Each finger of our prosthetic hand is pulled by a nut on a screw. We want the piece between nut and finger to be the fuse: when someone falls on the hand, it breaks and the screw's bearing survives.

Datum is the pin in the nut; the finger's pin lies 12.7 mm from it. Both pins are hardened, 2 mm across and 6 mm long. They turn in the nut and in the finger's lever, so they must stay put in your piece. It works in slots 1.6 mm wide in the nut and 1.8 mm wide in the lever; the nut's slot is 2.8 mm deep from the pin's axis. At the finger end a small sprung slider pushes on its rim from any angle.

It must carry 800 N in tension without harm, and break clearly below the bearing's 1,600 N. There are four in a hand: 1,200 a year.

A fuse needs a predictable weakest section, so I start with the neck. Cold-rolled brass C260 breaks at about 430 MPa, and 2 x 1.5 mm of it at 3 x 430 = 1,300 N. The working load of 800 N gives it 267 MPa, below yield. The breaking load is to be tested on each batch of sheet, since the temper decides it.

The link is laser cut from 1.5 mm sheet, which runs free in both slots. It is 4.4 mm wide with round ends, so the slider always meets the same 2.2 mm radius and the nut's slot has room. Beside each hole 3.6 mm² remain, more than in the neck, but a pin can also tear out through the 1.2 mm of brass beyond its hole. Two shear planes of 1.2 x 1.5 mm at about 260 MPa hold 940 N by a cautious sum, so an eye may go before the neck. Either break lies above 800 N and below 1,600 N. Whether an eye carries 800 N without harm is less sure: the load puts 800 / 3.6 = 222 MPa on those planes, and half-hard C260 yields in shear at about 0.58 x 360 = 210 MPa, so by the same cautious sum a hole may stretch. The batch test must therefore pull whole links by their pins, first to 800 N, which must leave the holes unstretched, and then until they break. If the holes stretch, the round ends must grow to 2.4 mm radius: 800 N then gives 800 / (2 x 1.4 x 1.5) = 190 MPa, and both slots and the slider have room for that. Arcs of 4 mm radius form the neck without a notch.

The holes are reamed to 1.98 mm for a light press on the pins.

CAD program (CadQuery, mm):

```python
"""Overload link. It breaks before the screw and its bearing are harmed. It is slack in an open finger, which rests on a stop of its own."""

import cadquery as cq

LINK_PIN = 2
PIN_PRESS = 0.02
FINGER_LINK = 12.7
LINK_T = 1.5
LINK_W = 4.4
LINK_NECK = 2
length = FINGER_LINK
neck = LINK_NECK

link = (
    cq.Workplane("XZ")
    .center(length / 2, 0)
    .slot2D(length + LINK_W, LINK_W)
    .extrude(LINK_T / 2, both=True)
)
waist = (
    cq.Workplane("XZ")
    .pushPoints([(length / 2, -(neck + 8) / 2), (length / 2, (neck + 8) / 2)])
    .circle(4)
    .extrude(LINK_T, both=True)
)
pins = (
    cq.Workplane("XZ")
    .pushPoints([(0, 0), (length, 0)])
    .circle((LINK_PIN - PIN_PRESS) / 2)
    .extrude(LINK_T, both=True)
)

result = link.cut(waist).cut(pins)
```
